A robot's sampling probe drops down through a hollow steel rod, which raises and lowers it. This part finishes the rod's upper end: it guides the probe in and gives it something to stand on.

- Rod: 5.97 mm outside, with a seat 3.5 mm across and 6.5 mm deep in its end.
- Probe: 2 mm across and 278 mm long, with an 8 mm collar that must come to rest here.
- The probe is changed by hand, and its fine tip must find the hole without being blunted.
- If the tip sticks in a vessel, the rod may pull up against the collar with 30 N.
- It must stay in place when the probe is drawn out.
- The rod's end stays above the arm, in the open; drips of buffer reach it.
- 60 a year.

The probe's tip touches this part at every change, so I want something softer than steel that slides well and ignores buffer. Acetal does that, and it turns cleanly from rod.

The mouth is 4 mm wide and tapers to a 2.2 mm bore, which leads the 2 mm probe in. The stem is 6 mm long and 3.58 mm across. Pressed into the 3.5 mm seat, it holds by its 0.08 mm of interference, with 0.5 mm to spare at the bottom. The steel doesn't give, so the stem's 0.69 mm wall moves inward and the bore closes by about 0.09 mm, to 2.11 mm. That leaves the probe 0.11 mm of play. A 2.1 mm bore would close to 2.01 mm, and with only 0.01 mm of play the probe could bind.

The head is 6.5 mm across and 2.5 mm high. It covers the rod's cut end and carries the collar. Between the mouth and the outer chamfer a ring from 4 to 5.3 mm remains, about 9.5 mm². At 30 N that is 3 MPa, well within what acetal carries, and the force goes straight into the rod's end, not into the press fit.

The model, in CadQuery:

```python
"""Rack insert. The probe drops through it until its collar stops on it."""

import cadquery as cq

LEAD_IN = 0.3
PRESS = 0.08
INSERT_H = 2.5
ROD_SEAT, INSERT_D, INSERT_L, INSERT_BORE, INSERT_MOUTH = 3.5, 6.5, 6, 2.2, 4  # the bore closes by 0.09 when the stem is pressed in


stem = (ROD_SEAT + PRESS) / 2

# (radius, z) corners, turned about z
profile = [
    (INSERT_BORE / 2, -INSERT_L),
    (stem - LEAD_IN, -INSERT_L),
    (stem, LEAD_IN - INSERT_L),
    (stem, 0),
    (INSERT_D / 2, 0),
    (INSERT_D / 2, INSERT_H - 0.6),
    (INSERT_D / 2 - 0.6, INSERT_H),
    (INSERT_MOUTH / 2, INSERT_H),
    (INSERT_BORE / 2, INSERT_H - (INSERT_MOUTH - INSERT_BORE) / 2),
]

result = cq.Workplane("XZ").polyline(profile).close().revolve(360, (0, 0, 0), (0, 1, 0))
```
